We need a mounting plate for the small servo motor that rolls a robot's forearm through a toothed belt. It must let a fitter slacken, fit and tension the belt.

Take the motor's axis as datum, with x toward the driven pulley, 120 mm away. The motor has a 60 mm square flange, a 50 mm pilot 3 mm long and four 5.5 mm holes on a 70 mm circle at 45°. Its screws come from the motor side. The housing wall behind the plate has only a 46 mm opening, and four M4 threads at (±18, ±39). A step in the housing begins at x = 34.

Peak motor torque is 1.9 N m, on a pulley of 40 mm radius. The place is exposed to workshop dust. Quantity: 1,000 a year.

The plate is flat, so it is laser cut from S235, tapped and zinc plated. It is 6 mm thick: the motor's 3 mm pilot has to end inside it, because the housing's opening is smaller than the pilot, and the four M4 threads for the motor need some length.

At 61 × 94 mm it is barely wider than the motor but longer, which brings the housing screws out above and below the flange. Their 7 mm heads clear it by 5.5 mm and can be reached with the motor in place.

Those four holes are slots along x, with 2.5 mm of travel each way. Sliding the motor fully in frees about 5 mm of belt for fitting; sliding it out sets the tension. The plate then ends at x = 33, 1 mm short of the housing's step. Peak belt pull is only 1.9 / 0.04 = 48 N plus tension, which the clamped screws hold by friction.

CAD program (build123d, mm):

```python
"""J4 motor plate."""

import math
from collections import namedtuple
from build123d import *

ORIGIN = (0, 0)
LEAD_IN = 0.5
PITCH = {3: 0.5, 4: 0.7, 5: 0.8, 6: 1, 8: 1.25, 10: 1.5, 12: 1.75, 14: 2, 16: 2}
CLEAR = {3: 3.4, 4: 4.5, 5: 5.5, 6: 6.6, 8: 9, 10: 11, 12: 13.5, 14: 15.5, 16: 18}
Servo = namedtuple("Servo", "side length flange_t circle screw pilot pilot_l shaft shaft_l")
SERVO_200 = Servo(60, 108, 7, 70, 4, 50, 3, 11, 30)
J4_PLATE_X = 93
J4_MOTOR_X = 99


def point(axis, level, u=0, v=0):
    return Vector({"X": (level, u, v), "Y": (u, level, v), "Z": (u, v, level)}[axis[-1]])


def sign(way):
    return -1 if way[0] == "-" else 1


def polar(r, angle, at=ORIGIN):
    return at[0] + r * math.cos(math.radians(angle)), at[1] + r * math.sin(math.radians(angle))


def ring(d, count, start=0, at=ORIGIN):
    return [polar(d / 2, start + k * 360 / count, at) for k in range(count)]


def four(u, v, at=ORIGIN):
    return [(at[0] + a * u, at[1] + b * v) for a, b in ((-1, -1), (1, -1), (1, 1), (-1, 1))]


def corners(*points):
    """The outline of a polygon whose corners (u, v, r) are rounded."""
    outline = []
    for a, b, c in zip(points[-1:] + points[:-1], points, points[1:] + points[:1]):
        back, on = (Vector(a[:2]) - Vector(b[:2])).normalized(), (Vector(c[:2]) - Vector(b[:2])).normalized()
        r = b[2] if len(b) > 2 else 0
        centre = Vector(b[:2]) + (back + on) * (r / abs(on.cross(back).Z) if r else 0)
        outline.append((centre.X, centre.Y, math.copysign(r, on.cross(back).Z)))
    return outline


def oblong(u0, u1, v0, v1, r=0):
    return corners((u0, v0, r), (u1, v0, r), (u1, v1, r), (u0, v1, r))


def around(at, u, v, r):
    return oblong(at[0] - u, at[0] + u, at[1] - v, at[1] + v, r)


def grown(outline, by):
    return [(u, v, r + by) for u, v, r in outline]


def arcs(outline):
    """Start, middle and end of each arc of an outline, and the angle that it turns."""
    ways = [math.degrees(math.atan2(b[1] - a[1], b[0] - a[0]) - math.acos((a[2] - b[2]) / math.dist(a[:2], b[:2]))) for a, b in zip(outline, outline[1:] + outline[:1])]
    found = []
    for (u, v, r), start, end in zip(outline, ways[-1:] + ways[:-1], ways):
        turn = (end - start) % 360 if r >= 0 else -((start - end) % 360)
        found.append((*(polar(r, start + turn * f, (u, v)) for f in (0, 0.5, 1)), turn))
    return found


def wire(axis, level, outline):
    if len(outline) == 1:
        return Wire([Edge.make_circle(outline[0][2], Plane(point(axis, level, *outline[0][:2]), z_dir=point(axis, 1)))])
    spots, edges = [[point(axis, level, *p) for p in arc[:3]] for arc in arcs(outline)], []
    for arc, following in zip(spots, spots[1:] + spots[:1]):
        if (arc[0] - arc[2]).length > 1e-6:
            edges.append(Edge.make_three_point_arc(*arc))
        edges.append(Edge.make_line(arc[2], following[0]))
    return Wire(edges)


def edges_at(solid, axis, level):
    return [e for e in solid.edges() if all(abs((e @ t).dot(point(axis, 1)) - level) < 1e-3 for t in (0, 0.4, 1))]


def slab(axis, outline, start, end, draft=0, edge=0):
    """An outline extruded from one level to another, narrowing by the draft, with its far edge rounded."""
    if draft:
        solid = Solid.make_loft([wire(axis, start, outline), wire(axis, end, grown(outline, -abs(end - start) * math.tan(math.radians(draft))))], ruled=True)
    else:
        solid = Solid.extrude(Face(wire(axis, start, outline)), point(axis, end - start))
    return solid.fillet(edge, edges_at(solid, axis, end)) if edge else solid


def block(x0, x1, y0, y1, z0, z1):
    return Solid.make_box(x1 - x0, y1 - y0, z1 - z0, Plane((x0, y0, z0)))


def section(profile):
    """The half section (diameter, z) of a turned piece."""
    return Face(Wire.make_polygon([(d / 2, 0, z) for d, z in profile]))


Cut = namedtuple("Cut", "kind name way level places size depth")


def tapped(name, way, level, places, m, depth, through=False):
    return Cut("tap through" if through else "tap", name, way, level, places, m, depth)


def oblong_ends(places, d):
    return [(*at, d / 2) for at in places]


def tap_drill(m):
    return round(m - PITCH[m], 1)


def spot(way, level, at=ORIGIN):
    """The place of a screw, shaft or unit whose own z points along way."""
    return Plane(point(way, level, *at), x_dir=point(way, 0, 1), z_dir=point(way, sign(way))).location


def hollow(cut):
    """What one machined feature takes away."""
    if cut.kind == "step":
        return [Solid.revolve(section([(cut.size, 0), (400, 0), (400, -cut.depth), (cut.size, -cut.depth)]), 360, Axis.Z).moved(spot(cut.way, cut.level))]
    if cut.kind in ("face", "slit"):
        return [slab(cut.way, cut.places, cut.level, cut.level - sign(cut.way) * cut.depth)]
    if cut.kind == "keyway":
        return [slab(cut.way, oblong_ends(cut.places, cut.size), cut.level, cut.level - sign(cut.way) * cut.depth)]
    if cut.kind == "track":
        inner, outer = cut.size
        return [Solid.revolve(section([(inner, 0), (outer, 0), (outer, -cut.depth), (inner, -cut.depth)]), 360, Axis.Z).moved(spot(cut.way, cut.level))]
    d, low = cut.size, -cut.depth
    side = [(d, 0), (d, low), (0, low)]
    if cut.kind == "seat":
        side = [(d + 2 * LEAD_IN, 0), (d, -LEAD_IN), *side[1:]]
    if cut.kind == "blind drill":
        side[2] = (0, low - 0.3 * d)
    if cut.kind in ("tap", "blind ream"):
        core, end = (tap_drill(d), low - 2 * PITCH[d]) if cut.kind == "tap" else (d - 0.2, low - 1)
        side = [*side[:2], (core, low), (core, end), (0, end - core / 2 * math.tan(math.radians(20)))]
    tool = Solid.revolve(section([(0, 0), *side]), 360, Axis.Z)
    return [tool.moved(spot(cut.way, cut.level, at)) for at in cut.places]


def machine(cuts):
    add([solid for cut in cuts for solid in hollow(cut)], mode=Mode.SUBTRACT)


def motor_holes(servo, at=ORIGIN):
    return ring(servo.circle, 4, 45, at)


J4_PLATE_SCREWS = four(18, 39)
Blank = namedtuple("Blank", "t outline holes folds", defaults=((), ()))
K_FACTOR = 0.43


def rounds(places, d):
    return [[(*at, d / 2)] for at in places]


def slots(places, d, play):
    return [[(u - play, v, d / 2), (u + play, v, d / 2)] for u, v in places]


def allowance(t, radius):
    return math.pi / 2 * (radius + K_FACTOR * t)


J4_PLATE_BLANK = Blank(J4_MOTOR_X - J4_PLATE_X, around(ORIGIN, 30.5, 47, 10), [*rounds([ORIGIN], SERVO_200.pilot + 0.3), *slots(J4_PLATE_SCREWS, CLEAR[4], 2.5)])
J4_PLATE_CUTS = [tapped("motor", "+Z", J4_PLATE_BLANK.t, motor_holes(SERVO_200), SERVO_200.screw, J4_PLATE_BLANK.t, True)]
blank = J4_PLATE_BLANK
cuts = J4_PLATE_CUTS

with BuildPart() as part:
    extrude(Face(wire("Z", 0, blank.outline), [wire("Z", 0, hole) for hole in blank.holes]), blank.t, (0, 0, 1))
    for fold in blank.folds:
        along, wide, up = Vector(fold.end) - Vector(fold.start), allowance(blank.t, fold.radius), fold.angle > 0
        line = Plane(Vector(fold.start), x_dir=along, z_dir=(0, 0, 1)).location
        hinge = Axis((0, -wide / 2, blank.t + fold.radius if up else -fold.radius), (1 if up else -1, 0, 0)).located(line)
        flange = (part.part & block(0, along.length, wide / 2, 500, -1, 50).moved(line)).translate(-wide * Plane(line).y_dir).rotate(hinge, 90)
        add(block(0, along.length, -wide / 2, 500, -1, 50).moved(line), mode=Mode.SUBTRACT)
        revolve(Face(wire("Y", -wide / 2, oblong(0, along.length, 0, blank.t))).moved(line), hinge, 90)
        add(flange)
    if cuts:
        machine(cuts)

result = part.part
```
